One end stop of a robot's elbow has a second duty: it is the target that tells the controller where the joint is. It stands on the aluminium inner arm, 57.5 mm from the elbow axis, in an M8 thread through a 14 mm wall. Take the arm's top as datum.

A rubber pad, 10 mm across, on the moving arm strikes it from the side, centred 10 mm up. The contact surface must be 6.5 mm from the stud's axis. The push acts on a lever of 55 mm about the elbow axis. The elbow's peak torque is 72 N m, so expect 72 / 0.055 = 1.3 kN there in a slow overrun. An inductive sensor with an 8 mm face passes over the top, its face 16 mm up, and needs a 1 mm gap and an unbroken steel surface. It must be possible to tighten the stud from the side. Dry surroundings; 600 a year.

A socket-head bolt would put a hole right under the sensor, so this is one solid piece with its own thread. The round head is 13 mm across and 15 mm high, which gives the 1 mm gap. Its flat top is wider than the 8 mm sensor face.

With no socket, the spanner needs another place. I leave a hexagon, 14 mm across flats and 3.5 mm high, at the foot. It ends below the pad, whose lower edge is 5 mm up. Turning from 14 mm hexagon bar leaves these flats ready-made.

The weakest section is the 6.3 mm relief above the thread. At its lower end, 12 mm below the load, 1,300 N gives 15.6 N m, or about 640 MPa if the clamped shoulder helps nothing. That asks for heat-treated 42CrMo4, which yields at about 900 MPa in this size. The relief lets the shoulder seat flat on the arm, and leaves 12 mm of thread in the 14 mm wall. Zinc plating guards against rust.

The model, in CadQuery:

```python
"""Stop stud. An M8 stud with a hexagon foot and a solid round head; z = 0 is the arm's top."""

import cadquery as cq

LEAD_IN = 0.5
ARM_ROOF = 14
SLEEVE_D = 13
STUD_H, STUD_HEX, STUD_RELIEF = 15, (14, 3.5), (6.3, 2)  # the elbow's far stop is solid, as its top is the home sensor's target


def turned(profile):
    """A body of revolution about z from (diameter, height) corners."""
    return (
        cq.Workplane("XZ")
        .polyline([(d / 2, z) for d, z in profile])
        .close()
        .revolve(360, (0, 0), (0, 1))
    )


(flats, foot), (neck, relief), c = STUD_HEX, STUD_RELIEF, LEAD_IN
stud = turned([(0, -ARM_ROOF), (neck, -ARM_ROOF), (8, 1 - ARM_ROOF), (8, -relief), (neck, -relief), (neck, 0), (SLEEVE_D, 0),
               (SLEEVE_D, STUD_H - c), (SLEEVE_D - 2 * c, STUD_H), (0, STUD_H)])
hexagon = (
    cq.Workplane("XY")
    .polygon(6, flats, circumscribed=True)
    .extrude(foot)
    .rotate((0, 0, 0), (0, 0, 1), 30)
)
stud = stud.union(hexagon)

result = stud
```
